A curved cabinet door hangs on a flat back post, where there is no cabinet side to carry its concealed hinges, and each hinge needs a seat that stands 18 mm forward of the post's face. Measured inward from the case's outer edge, the post ends at 54.5 mm, the hinge's four screws lie at 27 and 37 mm, 16 mm above and below its middle, and its arm reaches back to about 68 mm. A hand on the open door can pull one hinge with 290 N; the seat is indoors, in view when the door is open, and has at least 100 mm free inward and in height. Four go into each cabinet, 1,600 a year.

The seat only has to be thick enough and pass the hinge's pull on to the post. A solid acacia block 18 mm thick gives the height, and lets an ordinary overlay hinge work here without a special plate.

The block is 80 mm square. That backs the whole hinge arm, with 12 mm to spare, and glues to the post over 54.5 x 80 mm.

The four holes are 4 mm, clear for 3.5 mm screws. The screws therefore pass through and bite in the post, so they clamp the block and the 290 N doesn't rest on the glue alone. Pins through two of these holes also place the block while the glue sets, and no dowels are needed.

It is planed, sawn and bored in a jig. The hole pattern is symmetrical about mid-height, so one block serves both sides of the cabinet.

CAD program (CadQuery, mm):

```python
"""Hinge block."""

import cadquery as cq

BOARD = 18
CLEAR = 2.5
BLOCK = 80  # hinge blocks, square
PLATE_ROWS = (27, 37)
PLATE_SCREWS = [(-CLEAR - u, z) for u in PLATE_ROWS for z in (-16, 16)]
SCREW_HOLE = 4


block = (
    cq.Workplane("XZ")
    .moveTo(-BLOCK / 2, 0)
    .rect(BLOCK, BLOCK)
    .pushPoints([(u + CLEAR, z) for u, z in PLATE_SCREWS])
    .circle(SCREW_HOLE / 2)
    .extrude(BOARD)
)

result = block
```
